Each end of a cutting machine's two side beams needs a closing piece that also carries the corner's equipment. One design must serve all four corners; 1,200 are needed a year.

Positions are y from the machine's middle and z from the floor:
- Side beam, 100 x 150 tube: y 930 to 1,030, z 610 to 760. Lower tube, 60 square: centre (1,000, 160).
- An upright wall, 8 thick, stands outward from this part at y 930.
- A moving felt's edge runs at y 880. The deck is at z 856.
- Two strands of a 25 wide belt pass at y 960, z 779 and 831.
- A belt-tensioning screw M5 at (939, 805) pushes with up to 1,400 N.
- End buffer M6 at (1,002, 814); earth screw M6 at (980, 230).
- Cable bushes: 50 at (980, 300), 18 at (1,046, 735).
- End panel screws M5 at y 903, z 160, 380 and 600.
- A housing is screwed on sideways at y 1,070, z 200, 627 and 790; a guard from above at y 903.

Most of these interfaces are holes in one plane, so I use a flat plate of S235, laser cut, drilled and tapped in a jig, and welded to the tubes.

The thickness is 10 mm because the housing and the guard screw into its edges: an M5 thread there leaves 2.5 mm on each side. It also gives the tensioning screw 10 mm of thread. At 1,400 N that screw sees 1,400 / 14.2 = 99 MPa.

The plate runs from y 886, which is 6 mm clear of the felt, to y 1,070, where the housing lands. It ends level with the deck at z 856 and reaches down to z 112.

The belt strands pass through slots of 39 x 12 mm, so a belt has 7 mm on each side. The threads in its face go right through and those in its edges are centred, so the same plate can be turned round for any corner.

The model, in CadQuery:

```python
"""Corner plate."""

import cadquery as cq

PITCH = {3: 0.5, 4: 0.7, 5: 0.8, 6: 1, 8: 1.25, 10: 1.5, 12: 1.75, 14: 2, 16: 2}
PANEL = 2
SMALL_WAY, LOOM_WAY = 18, 50
FELT_TOP = 860
FELT_T = 4
DECK_TOP = FELT_TOP - FELT_T
SIDE_TUBE, SIDE_Y, SIDE_Z = (100, 150, 5), 980, 610
SIDE_TOP = SIDE_Z + SIDE_TUBE[1]
SIDE_OUT = SIDE_Y + SIDE_TUBE[0] / 2
SEAT_H = 20
COVER_POST_TUBE = (40, 40, 3)
COVER_Y = SIDE_OUT + COVER_POST_TUBE[1]
END_SCREW_Y = 903
END_SCREW_ZS = (160, 380, 600)
HOUSING_Z = (110, 858)
CORNER_T = 10
CORNER_IN = 886
CHEEK_Y = 930
CHEEK_T = 8
CHEEK_OUT = CHEEK_Y + CHEEK_T / 2
HOUSING_SCREW_ZS = (200, 627, 790)
WAY_Z = 300
FRAME_EARTH = (SIDE_Y, 230)
BLOCK_20 = (30, 44, 77.5, 50.5, 36, 32, 6)
PULLEY_R = 24.9
BELT_W = 25
BELT_T = 1.7
BELT_OFF = 26
CLAMP_SIZE = (41.8, 44, 8)
SLIDE_T = 10
X_RAIL_Y = 1002
X_RAIL_Z = SIDE_TOP + SEAT_H
SHOE_T = 12
SHOE_Z = X_RAIL_Z + BLOCK_20[0]
X_PULLEY_Z = SHOE_Z + SHOE_T + CLAMP_SIZE[2] - PULLEY_R
X_BELT_Y = CHEEK_OUT + BELT_OFF
X_BUFFER = (X_RAIL_Y, 814)
SWITCH_WAY = (1046, 735)
SIDES = (-1, 1)


def tap(body, plane, points, d, depth):
    """Blind threads, drilled three pitches deeper."""
    return (
        body.copyWorkplane(plane)
        .pushPoints(points)
        .hole(d, depth)
        .pushPoints(points)
        .hole(d - PITCH[d], depth + 3 * PITCH[d])
    )


face = CORNER_T / 2
bottom = HOUSING_Z[0] + PANEL

plate = (
    cq.Workplane("XY")
    .box(CORNER_T, COVER_Y - CORNER_IN, DECK_TOP - bottom, centered=(True, False, False))
    .translate((0, CORNER_IN, bottom))
    .copyWorkplane(cq.Workplane("YZ", origin=(face, 0, 0)))
    .pushPoints([(X_BELT_Y, X_PULLEY_Z + s * (PULLEY_R + BELT_T / 2)) for s in SIDES])
    .slot2D(BELT_W + 14, 12)
    .cutThruAll()
    .pushPoints([(SIDE_Y, WAY_Z)])
    .hole(LOOM_WAY)
    .pushPoints([(END_SCREW_Y, z) for z in END_SCREW_ZS] + [(CHEEK_OUT + SLIDE_T / 2, X_PULLEY_Z)])
    .hole(5)
    .pushPoints([X_BUFFER, FRAME_EARTH])
    .hole(6)
    .pushPoints([SWITCH_WAY])
    .hole(SMALL_WAY)
)
plate = tap(plate, cq.Workplane("ZX", origin=(0, COVER_Y, 0)), [(z, 0) for z in HOUSING_SCREW_ZS], 5, 10)
plate = tap(plate, cq.Workplane("XY", origin=(0, 0, DECK_TOP)), [(0, END_SCREW_Y)], 5, 13)

result = plate
```
